A folding table's leg brace needs a fixed pivot under the tabletop. Design the piece that provides it.

Take the board's underside as datum. The board is 18 mm plywood, and at least 3 mm of wood must remain over any screw tip. The pivot axis is horizontal and 13 mm below the datum. The brace arm is a 3 × 22 mm strip with a round end. It turns on a shoulder rivet whose 4.5 mm tenon is set in your piece, and its near face runs 0.7 mm from yours, with a wave washer between. On the side away from the arm the underside is free.

The brace pushes or pulls with up to 400 N, at 45 to 48° to the board. It swings each time the table is folded. Wet dogs and disinfectant are about. Four go into each table, so 12,000 a year.

The pivot needs a vertical face beside the arm, and the board needs a flat one, so this is a simple angle in 3 mm S235 steel. At 12,000 a year a progressive die pays, and zinc plating follows.

The web reaches 24 mm down, which leaves 11 mm of steel below the pivot's centre. Its 4.6 mm hole gives the tenon 0.1 mm of play and clears the bend by 4.7 mm.

The flange runs 48 mm away from the arm and takes two screws, 14 and 38 mm from the web's outer face. At 14 mm a 9 mm screw head still clears the web by 6 mm.

At 48° the brace puts 400 × sin 48° = 300 N on the web. At the first screw hole, 16.2 mm from the arm's middle, the flange has 25 mm³: 300 × 16.2 / 25 = 194 MPa. The other 400 × cos 48° = 268 N runs along the board, 11.5 mm below the flange's middle. It twists the flange with 268 × 11.5 = 3080 N·mm, which over 16.7 × 3² / 3 = 50 mm³ is 62 MPa of shear, and bends it edgewise with 268 × 16.2 / 239 = 18 MPa. Together they make √(212² + 3 × 62²) = 238 MPa, so at full load the steel's skin just reaches its yield of 235. A flat section bears 1.5 times the bending that first yields its skin, so the flange won't give way, but it has no margin against a slight set. The steel must therefore change from S235 to S355MC, which takes the same bend at the same thickness and yields only at 355 / 238 = 1.5 times the full load. Free corners are rounded to 4 mm for the hands that fold the table.

The part in CadQuery (millimetres):

```python
"""Anchor."""

import cadquery as cq

SCREW_HOLE = 5.3
SHEET, BEND_R, CORNER_R = 3, 3, 4
TENON_D, RIVET_PLAY = 4.5, 0.1  # a link turns on its rivet's shoulder, and only the tenon is set
STRIP_W = 22
ANCHOR_DEPTH, ANCHOR_L, ANCHOR_SCREWS = 13, 48, (14, 38)

depth = ANCHOR_DEPTH + STRIP_W / 2
anchor = (
    cq.Workplane("YZ")
    .polyline([(0, 0), (-ANCHOR_L, 0), (-ANCHOR_L, -SHEET), (-SHEET, -SHEET), (-SHEET, -depth), (0, -depth)])
    .close()
    .extrude(STRIP_W / 2, both=True)
    .edges(cq.selectors.NearestToPointSelector((0, -SHEET, -SHEET)))
    .fillet(BEND_R)
    .edges("|X and >Y and >Z")
    .fillet(BEND_R + SHEET)
    .edges("(|Y and <Z) or (|Z and <Y)")
    .fillet(CORNER_R)
)
anchor = (
    anchor.copyWorkplane(cq.Workplane("XY"))
    .pushPoints([(0, -y) for y in ANCHOR_SCREWS])
    .hole(SCREW_HOLE)
    .copyWorkplane(cq.Workplane("ZX"))
    .pushPoints([(-ANCHOR_DEPTH, 0)])
    .hole(TENON_D + RIVET_PLAY)
)

result = anchor
```
